Inside each aiming drive of a fire monitor, one plate carries the travel switches and a small circuit board, and steadies the upper end of the cam shaft. It lies in a 113 mm bore. Datum: the bore's axis, seen from above, in mm.

- Three M4 threads in the case, on a 96 circle at 70, 190 and 310 degrees.
- Cam shaft: 7.95 journal at (-21, 28), about 1 rpm.
- Four switches in a stack 25.6 high, on two M2 x 30 screws at (-1.7, 17.05) and (-1.7, 26.55). Their distance from the cam shaft decides where they trip.
- Board: M3 screws at x = ±21.5, y = -11.5 and -36.5, on 5 mm spacers.
- Motor leads pass at (22, 24) with their plugs on, 10.2 x 5.2, and must not chafe.

The loads are only switch springs and light screws. The room is dry and sealed. Yearly need: 600.

Everything here sits on one plane, so a flat disc does the job: 4 mm aluminium 6061, laser cut, then reamed and tapped. No tooling is needed, and one plate holds both the cam shaft and the switches, so their spacing doesn't depend on the case.

The disc is 112.4 mm across and drops into the bore with 0.3 mm a side. Its three screw holes are 4.5 mm.

The shaft runs directly in a reamed 8 mm hole. At 1 rpm and almost no load it needs no bush.

Four millimetres gives the M2 threads ten turns and the M3 threads eight, so no nuts are needed underneath, where nobody could reach them once the plate is in. The M2 x 30 screws pass 25.6 mm of switches and fill the plate's thread.

The plug measures 11.4 mm corner to corner. A 17 mm hole takes a standard grommet for 4 mm sheet, with a 12 mm opening, which passes the plug and guards the leads.

CAD program (build123d, mm):

```python
"""Switch deck."""

import math
from collections import namedtuple
from build123d import *

Holes = namedtuple("Holes", "places kind d depth through pitch", defaults=(False, None))
COARSE = {2: 0.4, 3: 0.5, 4: 0.7, 5: 0.8, 6: 1, 8: 1.25, 10: 1.5, 12: 1.75}
REAMING_STOCK = 0.25


def circle_of(count, pcd, z, start=0, way=Location()):
    return [Rot(0, 0, start + 360 * k / count) * Pos(pcd / 2, 0, z) * way for k in range(count)]


def corners_of(x, y, z, way=Location()):
    return [Pos(i * x, j * y, z) * way for i, j in ((1, 1), (-1, 1), (-1, -1), (1, -1))]


class WormGear:
    """A right-handed single-start worm and its wheel, 20 degree flanks."""

    def __init__(self, module, teeth, centres, face, thread, backlash):
        self.module, self.teeth, self.centres, self.face, self.thread, self.backlash = module, teeth, centres, face, thread, backlash
        self.helix = round(math.degrees(math.asin(module / (2 * centres - module * teeth))), 1)
        self.lead = round(math.pi * module / math.cos(math.radians(self.helix)), 3)
        self.wheel_d = teeth * module / math.cos(math.radians(self.helix))
        self.wheel_tip = round(self.wheel_d + 2 * module, 2)
        self.wheel_rim = round(self.wheel_tip + module, 1)  # of a throated wheel, either side of its throat
        self.wheel_lead = math.pi * self.wheel_d / math.tan(math.radians(self.helix))
        self.twist = 360 * face / self.wheel_lead
        self.worm_d = 2 * centres - self.wheel_d
        self.worm_tip, self.worm_root = round(self.worm_d + 2 * module, 1), round(self.worm_d - 2.4 * module, 1)

    def groove(self, d):
        """Width of the worm's groove at diameter d."""
        return self.lead / 2 + self.backlash + (d - self.worm_d) * math.tan(math.radians(20))


COUNT_GEAR = WormGear(module=0.4, teeth=80, centres=28, face=5, thread=10, backlash=0.1)
BOWL_X = 60
BOWL_BORE = 113
CAM_X = 39
DECK_Z = 89
DECK_T = 4
DECK_PCD = 96
DECK_SCREWS = circle_of(3, DECK_PCD, DECK_Z, 70)
SWITCH_HOLES = (7.3, 4.75)
LEAF_OUT = 2.7
LEAF_TOUCH = 6.2
CAM_GAP = 9.3
DECK_D = BOWL_BORE - 0.6
DECK_WIRE_HOLE = (22, 24, 17)
DECK_CAM = Pos(CAM_X - BOWL_X, COUNT_GEAR.centres, DECK_T)
DECK_SWITCH = DECK_CAM * Pos(CAM_GAP + LEAF_OUT, -LEAF_TOUCH, 0)
SWITCH_SCREWS = [Pos(SWITCH_HOLES[0], side * SWITCH_HOLES[1], 0) for side in (-1, 1)]
LIMIT_BOARD_HOLES = (21.5, 12.5)
DECK_BOARD = Pos(0, -24, DECK_T)
DECK_HOLES = [Holes([DECK_CAM], "ream", 8, DECK_T, True), Holes([DECK_SWITCH * p for p in SWITCH_SCREWS], "tap", 2, DECK_T, True),
              Holes([DECK_BOARD * p for p in corners_of(*LIMIT_BOARD_HOLES, 0)], "tap", 3, DECK_T, True)]
DOWN = (Align.CENTER, Align.CENTER, Align.MAX)


def drill(patterns):
    """A blind tapped hole is drilled three pitches deeper than its thread."""
    for holes in patterns:
        with Locations(*holes.places):
            Cylinder(holes.d / 2, holes.depth, align=DOWN, mode=Mode.SUBTRACT)
            if holes.kind == "tap" and not holes.through:
                pitch = holes.pitch or COARSE[holes.d]
                Cylinder(round((holes.d - pitch) * 20) / 40, holes.depth + 3 * pitch, align=DOWN, mode=Mode.SUBTRACT)
            if holes.kind == "ream" and not holes.through:
                Cylinder(round(holes.d - REAMING_STOCK, 1) / 2, holes.depth + 0.6, align=DOWN, mode=Mode.SUBTRACT)


def teeth(gear, z):
    """The wheel's involute teeth as a solid whose middle lies at height z."""
    pressure = math.atan(math.tan(math.radians(20)) / math.cos(math.radians(gear.helix)))
    base, root, tip = gear.wheel_d / 2 * math.cos(pressure), gear.wheel_d / 2 - 1.25 * gear.module, gear.wheel_tip / 2
    involute = lambda angle: math.tan(angle) - angle
    half = lambda r: math.degrees(math.pi / 2 / gear.teeth + involute(pressure) - involute(math.acos(min(base / r, 1))))
    point = lambda r, angle: Vector(r, 0, z - gear.face / 2).rotate(Axis.Z, angle)
    edges, step, middle = [], 360 / gear.teeth, gear.wheel_d / 2
    for a in (k * step for k in range(gear.teeth)):
        edges += [Edge.make_three_point_arc(*(point(r, a - half(r)) for r in (root, middle, tip))), Edge.make_line(point(tip, a - half(tip)), point(tip, a + half(tip))),
                  Edge.make_three_point_arc(*(point(r, a + half(r)) for r in (tip, middle, root))), Edge.make_line(point(root, a + half(root)), point(root, a + step - half(root)))]
    outline = Wire(edges)
    return Solid.make_loft([outline, Pos(0, 0, gear.face) * outline.rotate(Axis.Z, gear.twist)], ruled=True)


def deck_outline():
    with BuildSketch() as sketch:
        Circle(DECK_D / 2)
        with Locations(*[(p.position.X, p.position.Y) for p in DECK_SCREWS]):
            Circle(4.5 / 2, mode=Mode.SUBTRACT)
        with Locations(DECK_WIRE_HOLE[:2]):
            Circle(DECK_WIRE_HOLE[2] / 2, mode=Mode.SUBTRACT)
    return sketch.sketch


with BuildPart() as part:
    extrude(deck_outline(), amount=DECK_T)
    drill(DECK_HOLES)

result = part.part
```
